This is the outer body of a robot's lift-off disinfectant tank, 600 a year, which must hold 16 L, show its level and stay airtight under 1.8 kPa of suction. From the mist duct's axis at the tank's lower edge, the housing below is 364 square with 14 bevels; a floor 3 thick and 360 square closes the tank from below, with a rim 12 high inside the wall, and carries the duct, 69 across at its foot and 216 tall, which meets a pipe collar with a 70 mm spigot. A cover panel 3 thick and 285 wide lies on top from 152 ahead to 172 behind, a rubber plug seals a straight-sided opening of 152 × 64, centred 18 right and 104 ahead, under a lid that a finger lifts 78 left of the axis, and a level window of 19 × 130 sits in the front, centred 87 up.

A hollow, airtight body with a neck and recesses is a moulding, in ABS with 3 mm walls. It is open below, so one core forms the inside, and the sides lean in by 1.5° to release it. Only the window's slot needs a slide.

At 218 high it encloses more than 16 L, so the fill neck reaches down to 135. There the liquid closes the neck's lip and traps the air above, which marks the full tank. The neck has 2.5 walls and 1° of draft, and gives the plug a smooth face all round.

The top is sunk by 7, so the panel lies below the rim. A well 24 across and 9 deep lets a finger under the lid.

The sprue sits under the panel, out of sight. It is drilled to a blind dimple over a thickened pad, so the roof stays airtight. At 1.8 kPa the flat sides see roughly 4 MPa, an estimate still to be tested.

The part in build123d (millimetres):

```python
"""Tank shell."""

import functools
import math
from build123d import *

def rise(length, angle):
    return length * math.tan(math.radians(angle))


ATOM_W = 364
BEVEL = 14
WALL = 3
LIGHT_WALL = 2.5
TANK_H, TANK_DRAFT, TANK_R = 218, 1.5, 18
RECESS_W = 286
RECESS_FRONT = -152
RECESS_DEPTH = 7
RECESS_Z = TANK_H - RECESS_DEPTH
GAUGE = (19, 130)
GAUGE_Z = 87
FILL_Y = -104
FINGER_X = -78
FILL_OPENING, FILL_X, FILL_R, FINGER_WELL = (152, 64), 18, 8, (24, 9)
FILL_LEVEL, NECK_DRAFT = 135, 1  # at 16 L the liquid shuts the neck's lip and traps the air above it; the neck then takes 0.7 L more
SPRUE_AT = (0, 60)
SPRUE_D = 7
SPRUE_DIMPLE, SPRUE_PAD = 0.2, (9, 1.5)  # the roof stays airtight under the sprue
COLLAR_SPIGOT_D = 70


def level(z):
    return Plane.XY.offset(z)


def front(y):
    """Seen from the front: x across, z up; it faces -y."""
    return Plane.XZ.offset(-y)


def outline(corners):
    """A polygon; a third number rounds that corner."""
    with BuildSketch() as s:
        Polygon(*[c[:2] for c in corners], align=None)
        for x, y, r in (c for c in corners if len(c) == 3):
            fillet(s.vertices().sort_by_distance((x, y, 0))[0], r)
    return s.sketch


def circles(d, *points):
    with BuildSketch() as s:
        with Locations(*(points or [(0, 0)])):
            Circle(d / 2)
    return s.sketch


def rects(w, h, r=0, *points):
    with BuildSketch() as s:
        with Locations(*(points or [(0, 0)])):
            if 2 * r >= min(w, h):
                SlotOverall(max(w, h), min(w, h), rotation=90 * (h > w))
            elif r:
                RectangleRounded(w, h, r)
            else:
                Rectangle(w, h)
    return s.sketch


def profile(corners):
    """Half a section, (radius, height), to revolve about z."""
    return Plane.XZ * outline(corners)


def bevelled(w, bevel):
    """The plan of the tank and the housing below: a square with its corners cut off."""
    with BuildSketch() as s:
        Rectangle(w, w)
        chamfer(s.vertices(), bevel)
    return s.sketch


def turned(corners):
    with BuildPart() as p:
        revolve(profile(corners), Axis.Z)
    return p.part


@functools.cache
def tank_body(inset=0):
    """The solid tank, or with a wall's inset the room inside it."""
    x, y = RECESS_W / 2 + inset, RECESS_FRONT - inset
    with BuildPart() as p:
        extrude(bevelled(ATOM_W - 2 * inset, BEVEL - 0.6 * inset), TANK_H - inset, taper=TANK_DRAFT)
        fillet(p.edges().group_by(Axis.Z)[-1], TANK_R - inset)
        extrude(level(RECESS_Z - inset) * outline([(-x, ATOM_W), (-x, y, 6 + inset), (x, y, 6 + inset), (x, ATOM_W)]), RECESS_DEPTH + 1, taper=-5, mode=Mode.SUBTRACT)
    return p.part


def floor_plan(play):
    return bevelled(ATOM_W - WALL - 2 * play, BEVEL - 0.3 * WALL - 0.6 * play)


def gauge_slot(reach=0):
    with BuildPart() as p:
        extrude(front(-ATOM_W / 2 - reach) * rects(GAUGE[0] + 0.4, GAUGE[1] + 0.6, GAUGE[0], (0, GAUGE_Z)), -10 - reach)
    return p.part


def finger_well():
    with BuildPart() as p:
        extrude(level(RECESS_Z) * circles(FINGER_WELL[0], (FINGER_X, FILL_Y)), -FINGER_WELL[1], taper=5)
    return p.part


def fill_neck(wall=0):
    """The neck's bore, or with a wall its outside."""
    with BuildPart() as p:
        extrude(level(RECESS_Z) * rects(FILL_OPENING[0] + 2 * wall, FILL_OPENING[1] + 2 * wall, FILL_R + wall, (FILL_X, FILL_Y)), FILL_LEVEL - RECESS_Z, taper=NECK_DRAFT)
    return p.part


SPRUE_POINT = SPRUE_DIMPLE + rise(SPRUE_D / 2, 31)

top = level(RECESS_Z)
with BuildPart() as p:
    add(tank_body())
    add(tank_body(WALL), mode=Mode.SUBTRACT)
    extrude(floor_plan(0), WALL, mode=Mode.SUBTRACT)
    extrude(top * circles(COLLAR_SPIGOT_D + 0.4), -WALL, mode=Mode.SUBTRACT)
    add(fill_neck(LIGHT_WALL))
    add(fill_neck(), mode=Mode.SUBTRACT)
    extrude(top * circles(FINGER_WELL[0] + 2 * LIGHT_WALL, (FINGER_X, FILL_Y)), -FINGER_WELL[1] - LIGHT_WALL, taper=5)
    add(finger_well(), mode=Mode.SUBTRACT)
    extrude(level(RECESS_Z - WALL) * circles(SPRUE_PAD[0], SPRUE_AT), -SPRUE_PAD[1], taper=45)
    with Locations((*SPRUE_AT, RECESS_Z)):
        add(turned([(0, -SPRUE_POINT), (SPRUE_D / 2, -SPRUE_DIMPLE), (SPRUE_D / 2, 0), (0, 0)]), mode=Mode.SUBTRACT)
    add(gauge_slot(), mode=Mode.SUBTRACT)

result = p.part
```
